The lower side of a forked arm is a clear acrylic plate, 6 mm thick and 23 mm wide, with pivots 110 mm apart and a disc of 42 mm diameter round the shoulder pivot. It needs a second layer on its inner face that stiffens it and holds a spacer block against turning. From the shoulder pivot, the block's centre lies 62.5 mm along the arm; its foot is 40 mm long and 10 mm wide and must rest on the plate. The width is the thickness of a cast sheet, 9.8 to 10.2 mm. Up to 1.25 N m passes through the block to the other side of the fork. Both pivots have 12 mm bearing seats that must stay open. Three M3 nuts, 5.5 mm across flats, lie on the plate at 17 mm radius from the shoulder: one each side and one behind. The arm is filmed, so the layer must not hide it. Ten a year.

The layer is cut by laser from 3 mm clear acrylic and cemented on, so the two sheets bend as one and match in appearance.

It follows the arm's 23 mm width and has round ends. Its edge at the shoulder lies 11.5 mm from the pivot, and the nuts' corners come no closer than 13.8 mm. They can bear directly on the plate.

The block stands in a mortise 40.15 mm long and 0.15 mm wider than the block. Each block is measured before its layer is cut, and its width is entered in the program as `BLOCK_W`; the 10 mm there gives a mortise 10.15 mm wide. The 0.15 mm of play lets the block enter, yet allows it to turn by only about 0.2°. With a fixed width of 10.15 mm, a 10.2 mm block would be 0.05 mm too wide to enter, and a 9.8 mm one could turn by 0.5°. Small round reliefs of 1 mm radius at the corners let the block's square corners seat. Once the play is taken up, turning presses on the ends of the long sides, just inside the reliefs. Even if only 2 mm bears at each end, 35 mm apart, that is 1250 / (35 × 2 × 3) = 6 MPa, which acrylic bears easily.

The holes at the pivots are 12.4 mm, a little larger than the bearing seats, so the layer does not cover their edges if it is cemented slightly off centre.

The part in FreeCAD (millimetres):

```python
"""Lower stiffener."""

import FreeCAD as App
import Part
from FreeCAD import Vector

INNER = 110
THIN = 3
BLOCK_W = 10  # width of the block, 9.8 to 10.2: measure it and enter it here before its layer is cut
LINK_W = 23
DISC_R = 17
DISC_HOLES = [(DISC_R, 0), (0, DISC_R), (-DISC_R, 0), (0, -DISC_R)]
DISC_SCREWS = DISC_HOLES[1:]
EAR_W = 8  # only for a variant with ears; this part has none
BLOCK_AT = 62.5
BLOCK_L = 40
TENON_PLAY, RELIEF_R = 0.15, 1  # the block stands in the mortise, which keeps the fork from scissoring
CORE_HOLE = 12.4
CLEAR = {2: 2.4, 2.5: 2.9, 3: 3.4, 4: 4.5, 5: 5.5, 6: 6.6}
ears = False

Z = Vector(0, 0, 1)


def slot(length, width):
    x, r = length / 2, width / 2
    outline = Part.Wire([
        Part.LineSegment(Vector(-x, -r, 0), Vector(x, -r, 0)).toShape(),
        Part.Arc(Vector(x, -r, 0), Vector(x + r, 0, 0), Vector(x, r, 0)).toShape(),
        Part.LineSegment(Vector(x, r, 0), Vector(-x, r, 0)).toShape(),
        Part.Arc(Vector(-x, r, 0), Vector(-x - r, 0, 0), Vector(-x, -r, 0)).toShape(),
    ])
    return Part.Face(outline).extrude(Vector(0, 0, THIN))


strip = slot(INNER, LINK_W).translated(Vector(INNER / 2, 0, 0))
if ears:
    strip = strip.multiFuse([
        slot(2 * DISC_R, EAR_W).rotated(Vector(0, 0, 0), Z, 90),
        slot(DISC_R, EAR_W).translated(Vector(-DISC_R / 2, 0, 0)),
    ]).removeSplitter()

length, width = BLOCK_L + TENON_PLAY, BLOCK_W + TENON_PLAY
cuts = [Part.makeBox(length, width, THIN, Vector(BLOCK_AT - length / 2, -width / 2, 0))]
for y in (-(BLOCK_W - RELIEF_R) / 2, (BLOCK_W - RELIEF_R) / 2):
    relief = Part.makeCylinder(RELIEF_R, THIN, Vector(BLOCK_AT - (BLOCK_L - RELIEF_R) / 2, y, 0))
    cuts += [relief, relief.rotated(Vector(BLOCK_AT, 0, 0), Z, 180)]

for x in (0, INNER):
    cuts.append(Part.makeCylinder(CORE_HOLE / 2, THIN, Vector(x, 0, 0)))
if ears:
    for x, y in DISC_SCREWS:
        cuts.append(Part.makeCylinder(CLEAR[3] / 2, THIN, Vector(x, y, 0)))

for tool in cuts:
    strip = strip.cut(tool)

result = strip
Part.show(result)
```
